A short solar adapter cable uses a twin wire that parts into two legs. This part sits at the split and keeps it from tearing further.

- Wire: two cores, each 3.66 mm across in PVC insulation, 3.7 mm apart between centres, joined by a web 1 mm wide and 1.2 mm thick.
- The legs run to two connectors, each about 19 mm wide, that hang side by side some 80 mm away, so they should leave pointing apart.
- Load: up to 80 N on one leg alone.
- The twin wire is bent up, down and sideways where it enters, and must not kink there.
- Used outdoors in sun and rain, -20 to 40 °C.
- Where the part bends, the wires must stay covered all round.
- 200,000 a year.

The block has to hold each core by its skin, so I mould it straight over the wires in soft PVC, which fuses with their insulation. Over the full 37.5 mm each core offers about 390 mm² of surface outside the web; 80 N on it is only 0.2 MPa.

The body is 16 x 25.5 x 10.4 mm. Inside it the cores run parallel, then curve out by 9° each. In the mould, pins pinch the wires from above and below to keep them centred. They leave three 1.7 mm holes on each face.

Against kinking, a 12 mm tail narrows toward the twin wire. Four rows of slots, 1.4 mm wide at 3 mm pitch, cut it into ribs. The webs across the slots lie at the sides and at top and bottom in turn, so one row bends up and down and the next sideways. A 1 mm skin stays over the wires. The slots open along the mould's pull.

CAD program (build123d, mm):

```python
"""Y block."""

from math import radians, sqrt, tan
from build123d import *

PLAY = 0.1
WIRE_D = 3.66  # 2.5 mm2 stranded copper in PVC
WIRE_PITCH = 3.7
BLOCK_W, BLOCK_L, BLOCK_H, BLOCK_R, BLOCK_DRAFT = 16, 25.5, 10.4, 0.6, 1.5
RELIEF_L, RELIEF_END_W, RELIEF_END_H, RELIEF_R, RIB_R = 12, 11.6, 8.8, 2, 0.5
SLOTS, SLOT_W, SLOT_PITCH, SIDE_WEB, TOP_WEB, SKIN = 4, 1.4, 3, 2.4, 3.8, 1
PIN_HOLE_D, PIN_HOLES = 1.7, [(0, 5.5), (-4.3, 20), (4.3, 20)]
SPLAY, SPLAY_Y, SPLAY_R = 9, 21.5, 12


def across(y):
    """The plane square to the axis at y, with X and Z as its own x and y; it faces -Y."""
    return Plane.XZ.offset(-y)


def bar(width, z0, z1, y0, y1, taper=0.0, corner=0.0):
    """A bar from y0 to y1 that narrows by the taper on its way, with chamfered long edges."""
    with BuildPart() as solid:
        with BuildSketch(across(y0)) as section:
            with Locations((0, (z0 + z1) / 2)):
                Rectangle(width, z1 - z0)
            if corner:
                chamfer(section.vertices(), corner)
        with BuildSketch(across(y1)) as section:
            less = 2 * abs(y1 - y0) * tan(radians(taper))
            with Locations((0, (z0 + z1) / 2)):
                Rectangle(width - less, z1 - z0 - less)
            if corner:
                chamfer(section.vertices(), corner)
        loft(ruled=True)
    return solid.part


def wires_in_block(beyond=0.0):
    """The two wires as they lie in the Y block: side by side, then splayed."""
    with BuildPart() as wires:
        with BuildLine():
            twin = Line((WIRE_PITCH / 2, -RELIEF_L - beyond), (WIRE_PITCH / 2, SPLAY_Y))
            bend = JernArc(twin @ 1, twin % 1, SPLAY_R, -SPLAY)
            PolarLine(bend @ 1, BLOCK_L - SPLAY_Y + beyond, 90 - SPLAY)
        with BuildSketch(Plane(twin @ 0, z_dir=twin % 0)):
            Circle(WIRE_D / 2)
        sweep()
        mirror(about=Plane.YZ)
        add(bar(1, -0.6, 0.6, -RELIEF_L - beyond, SPLAY_Y))  # web of the twin wire
    return wires.part


def relief_form(inset=0.0):
    """The upper half of the Y block's tail, unslotted."""
    with BuildPart() as form:
        for y, width, height in ((0, BLOCK_W - BLOCK_R, BLOCK_H - BLOCK_R), (-RELIEF_L, RELIEF_END_W, RELIEF_END_H)):
            with BuildSketch(across(y)) as section:
                Trapezoid(width - 2 * inset, height / 2 - inset, 90 - BLOCK_DRAFT, align=(Align.CENTER, Align.MIN))
                fillet(section.vertices().group_by(Axis.Y)[-1], RELIEF_R)
        loft()
    return form.part


hollow = True

slots = [-SLOT_W / 2 - k * SLOT_PITCH for k in range(SLOTS)]
with BuildPart() as block:
    for y in slots:  # a rounded rib behind each slot
        with BuildPart() as rib:
            with BuildSketch():
                with Locations((0, y - SLOT_PITCH / 2)):
                    Rectangle(BLOCK_W, SLOT_PITCH - SLOT_W)
            extrude(amount=BLOCK_H, taper=BLOCK_DRAFT)
            add(relief_form(), mode=Mode.INTERSECT)
            fillet([edge for edge in rib.edges() if edge.center().Z > PLAY and abs((edge % 0.5).Y) < 0.5], RIB_R)
    with BuildPart():  # webs cross the slots at the sides and at top and bottom in turn
        for k, y in enumerate(slots):
            with Locations((0, y)):
                Box(TOP_WEB if k % 2 else BLOCK_W, SLOT_PITCH, BLOCK_H if k % 2 else SIDE_WEB)
        add(relief_form(PLAY / 2), mode=Mode.INTERSECT)
    with BuildSketch(across(BLOCK_R)):  # skin over the wires
        SlotCenterToCenter(WIRE_PITCH, WIRE_D + 2 * SKIN)
    extrude(amount=RELIEF_L)
    with BuildPart() as body:
        with BuildSketch():
            Rectangle(BLOCK_W, BLOCK_L, align=(Align.CENTER, Align.MIN))
        extrude(amount=BLOCK_H / 2, taper=BLOCK_DRAFT)
        fillet(body.edges().filter_by_position(Axis.Z, 1, BLOCK_H), BLOCK_R)
    Box(BLOCK_W - 2 * BLOCK_R, BLOCK_R, SIDE_WEB)
    split(bisect_by=Plane.XY)
    for x, y in PIN_HOLES:  # left by the mould's pins, whose rims pinch the wires from above and below
        aside = abs(abs(x) - WIRE_PITCH / 2) - PIN_HOLE_D / 2
        with BuildSketch(Plane((x, y, sqrt((WIRE_D / 2 - PLAY) ** 2 - aside ** 2)))):
            Circle(PIN_HOLE_D / 2)
        extrude(amount=BLOCK_H, taper=-BLOCK_DRAFT, mode=Mode.SUBTRACT)
    mirror(about=Plane.XY)
    if hollow:
        add(wires_in_block(1), mode=Mode.SUBTRACT)

result = block.part
```
